Behind each clear headlamp of a toy car sit two 3 mm LEDs, and something has to hold them there, pass their light on, and keep the headlamp on the car. Measure forward from the rear face of the carrier, a plate or beam 7.8 mm thick. It has a 4.9 mm hole with a counterbore of 6.2 × 0.8 at each end. The headlamp begins at 8.0 mm. Its socket is 5.1 deep and 5.0 to 5.1 across, and for its last millimetre it opens above and below into a window. The LED has a flange 3.8 across and 1 thick, and goes in from behind; the factory glues it. The headlamp should stay on when a child tugs at it. 120,000 a year.

Light has to get from the LED into the lens, so the holder is clear PC and hollow. It is a headed pin, 14 mm long, with a 3.1 mm bore right through. The LED slides in from behind until its flange rests on the head.

The head is 6 mm across and 1.7 long, and sits partly in the carrier's counterbore. The shank passes the carrier's hole at 4.85 and goes 5 mm into the headlamp at 4.98. There, two lips of 0.28 mm spring into the window. The carrier is now caught between head and headlamp, and one push fixes all three.

A slot, 1.2 wide and 6.5 deep, splits the tip into two prongs so that the lips can pass the socket. The wall is 0.94 mm in the headlamp and 0.88 behind it. The mould opens across the pin, and a core from each end forms the bore.

With a shank of 4.98 all along, that push would be too hard for a thumb. The slot reaches only 0.5 mm into the narrow part of the carrier's hole, so a closed tube of 4.98 would have to enter 4.9. The hole widens to 4.96 toward its ends, which would leave a mean squeeze of 0.05: about 4.6 MPa between PC and an ABS carrier, on 96 mm², or some 180 N at a friction of 0.4. So the shank is 4.85 between head and headlamp, and only the split end has to give. Where the hole narrows, each lip must move in by 0.29 mm, which takes about 9 N. Its 45° ramp, at the same friction, makes that 2.3 times as much, or some 42 N for both: a firm push of the thumb. Head and headlamp hold the carrier without the shank's grip, but with nearly 0.5 mm of play along the pin, the lips' own included.

CAD program (FreeCAD, mm):

```python
"""Lamp holder. A clear headed pin along x that snaps into the lens from behind; the lamp is glued into its head, at x = 0. The carrier's rear face lies at x = 1."""

import FreeCAD as App
import Part
from FreeCAD import Vector

PITCH = 8
RECESS_H = 0.8
END_GAP = 0.1  # the head's play over the counterbore's floor; lip() also stays this far inside the end it is given
PIN_D = 4.98
LIP_H, LIP_RAMP = 0.8, 0.4
COLLAR_D = 6
SLOT_W = 1.2
X = Vector(1, 0, 0)
Y = Vector(0, 1, 0)


def barbs(profile, rise):
    """A lip for two prongs: one round (radius, height) outline moved outward on each, so that it passes a round hole when they give."""
    cones = [
        Part.makeCone(r1, r2, x2 - x1, Vector(x1, 0, 0), X)
        for (r1, x1), (r2, x2) in zip(profile, profile[1:])
    ]
    one = cones[0].multiFuse(cones[1:])
    return one.translated(Y * rise).fuse(one.translated(Y * -rise)).removeSplitter()


def lip(end, rise):
    """The lip of a shank that ends at x = end; it has a ramp on each side, so that a pull closes the prongs as a push does."""
    r, tip = PIN_D / 2, end - END_GAP
    return barbs([(r - rise - 0.03, tip - LIP_H), (r, tip - (LIP_H - LIP_RAMP)), (r - 0.4, tip)], rise)


PEG_SLOT_L = 6.5
HOLDER_L, HOLDER_DEPTH, HOLDER_LIP = 14, 5, 0.28  # depth in the lens; the lip's rise over the shank, on its two prongs only
HOLDER_WAIST_D = 4.85  # between head and lens, where the closed tube must pass the carrier's 4.9 hole freely
LED_D = 3

r, bore, head, catch = PIN_D / 2, LED_D / 2 + 0.05, HOLDER_L - HOLDER_DEPTH - PITCH + RECESS_H - END_GAP, HOLDER_L - LIP_H
waist, mouth = HOLDER_WAIST_D / 2, HOLDER_L - HOLDER_DEPTH  # the lens begins at x = mouth

part = Part.makeCylinder(COLLAR_D / 2, head, Vector(0, 0, 0), X)
part = part.multiFuse([
    Part.makeCylinder(waist, mouth - head, Vector(head, 0, 0), X),
    Part.makeCylinder(r, catch - mouth, Vector(mouth, 0, 0), X),
    lip(HOLDER_L + END_GAP, HOLDER_LIP),
]).removeSplitter()
part = part.cut(Part.makeCylinder(bore, HOLDER_L, Vector(0, 0, 0), X))
part = part.cut(Part.makeBox(2 * PEG_SLOT_L, SLOT_W, PITCH, Vector(HOLDER_L - PEG_SLOT_L, -SLOT_W / 2, -PITCH / 2)))

result = part.removeSplitter()
Part.show(result)
```
